- Last gear before a servo's output. Free on a fixed 1.5 mm steel pin.
- Datum: its underside, which runs on a 3 mm collar.
- Drives: 30-tooth wheel, module 0.55, 25°, shift -0.2, 11 mm away, face 0 to 5.3 mm.
- Driven by: 10-tooth pinion, module 0.4, 25°, shift +0.2, 9 mm away, teeth 5.2 to 8.9 mm.
- Above: the case's cover holds the pin's upper end, which is at 10.8 mm. The cover's boss is 4.6 mm across and may come down as far as this gear allows.
- Stall: 72 N at the driven wheel, 28 N from the pinion; both push the gear the same way, 100 N on the pin.
- About 170 rpm in short strokes, greased, damp air.
- 2,000 a year.

The 72 N at the output decides the material. Over 5.1 mm of shared tooth, with a form factor of 0.5, it makes about 50 MPa at the root, and damp glass-filled nylon bears about 100. Moulding forms both toothings and the bore together.

Centres and modules fix 10 teeth below and 35 above. The small gear is 5.6 mm long, over a 0.2 mm collar. The wheel is 3.1 mm thick and starts at 5.8 mm, 0.5 mm above the output wheel.

The pin needs a long seat in the cover. A dish, 10 mm across and 1.8 mm deep, lets the cover's boss reach into the wheel; the pin then sits 3.6 mm deep in it, where a flat top would leave 1.8 mm. The bore is still 7.1 mm long, and 100 N presses on it with 100 / (1.5 × 7.1) = 9 MPa. The dish's floor is rounded to 0.5 mm at its edge.

The part in FreeCAD (millimetres):

```python
"""Third gear."""

import math
import FreeCAD as App
import Part
from FreeCAD import Vector

DRAFT = 1
STAGES = [(0.3, 9, 47, 20, 0.35, 0.08), (0.3, 12, 48, 20, 0.35, 0.06), (0.4, 10, 35, 25, 0.2, 0.04), (0.55, 10, 30, 25, 0.2, 0.04)]
ADDENDUM, FLANK_DEPTH = 0.95, 0.85  # in modules; a full round root lies under the flanks
PIN1_D = 1.5
RUN_PLAY, END_PLAY = 0.03, 0.1  # across a gear's bore, which a ground core pin forms, and at each of its ends
WHEEL_GAP = 0.6  # between wheels that pass over each other; 0.3 is left when all end play is used up
FIRST_FACE, SECOND_FACE, THIRD_FACE, OUTPUT_FACE = 1, 1.7, 3.1, 5.3
FIRST_Z = 22.2
SECOND_Z = FIRST_Z + FIRST_FACE + WHEEL_GAP
THIRD_Z = OUTPUT_Z = SECOND_Z + SECOND_FACE + WHEEL_GAP
THIRD_WHEEL_Z = OUTPUT_Z + OUTPUT_FACE + WHEEL_GAP - END_PLAY
GEARS_TOP = THIRD_WHEEL_Z + THIRD_FACE
FIRST_COLLAR = (3, 0.3)
THIRD_COLLAR = 0.2  # under its pinion
THIRD_DISH = (10, 1.8)  # across, deep; the top cover's boss reaches into it


def polar(r, angle):
    return Vector(r * math.cos(angle), r * math.sin(angle), 0)


def toothed(z, module, teeth, angle, shift, thinning, phase):
    """Involute spur teeth with full round roots; phase 0 puts a tooth on +x, 0.5 a gap."""
    alpha, pitch, gap = math.radians(angle), module * teeth / 2, math.pi / teeth
    base, tip = pitch * math.cos(alpha), pitch + module * (shift + ADDENDUM)
    foot = max(base, pitch + module * (shift - FLANK_DEPTH))

    def half(r):
        roll = math.acos(min(base / r, 1))
        return (math.pi / 2 + 2 * shift * math.tan(alpha) - thinning) / teeth + math.tan(alpha) - alpha - math.tan(roll) + roll

    def spline(points):
        curve = Part.BSplineCurve()
        curve.interpolate(points)
        return curve.toShape()

    roll = math.acos(base / foot)
    lean = roll + gap - half(foot)
    root = base * (1 / math.cos(lean) - math.tan(lean) + math.tan(roll))  # bottom of the arc that blends into both flanks
    radii = [foot + (tip - foot) * k / 4 for k in range(5)]
    edges = []
    for k in range(teeth):
        middle = 2 * gap * (k + phase)
        rising = [polar(r, middle - half(r)) for r in radii]
        falling = [polar(r, middle + half(r)) for r in reversed(radii)]
        edges += [
            spline(rising),
            Part.Arc(rising[-1], polar(tip, middle), falling[0]).toShape(),
            spline(falling),
            Part.Arc(falling[-1], polar(root, middle + gap), polar(foot, middle + 2 * gap - half(foot))).toShape(),
        ]
    face = Part.Face(Part.Wire(edges))
    face.translate(Vector(0, 0, z))
    return face


def pinion_teeth(z, stage):
    module, teeth, _, angle, shift, thinning = STAGES[stage]
    return toothed(z, module, teeth, angle, shift, thinning, 0)


def wheel_teeth(z, stage):
    module, _, teeth, angle, shift, thinning = STAGES[stage]
    return toothed(z, module, teeth, angle, -shift, thinning, 0.5)


height = GEARS_TOP - THIRD_Z
collar = Part.makeCylinder(FIRST_COLLAR[0] / 2, THIRD_COLLAR)
pinion = pinion_teeth(THIRD_COLLAR, 3).extrude(Vector(0, 0, height - THIRD_FACE - THIRD_COLLAR))
wheel = wheel_teeth(height - THIRD_FACE, 2).extrude(Vector(0, 0, THIRD_FACE))
gear = collar.multiFuse([pinion, wheel]).removeSplitter()

dish_d, dish_depth = THIRD_DISH
floor = height - dish_depth
dish = Part.makeCone(dish_d / 2 - dish_depth * math.tan(math.radians(DRAFT)), dish_d / 2, dish_depth, Vector(0, 0, floor))
dish = dish.makeFillet(0.5, [e for e in dish.Edges if abs(e.CenterOfMass.z - floor) < 1e-4])
gear = gear.cut(dish)
gear = gear.cut(Part.makeCylinder((PIN1_D + RUN_PLAY) / 2, height + 2, Vector(0, 0, -1)))

result = gear
Part.show(result)
```
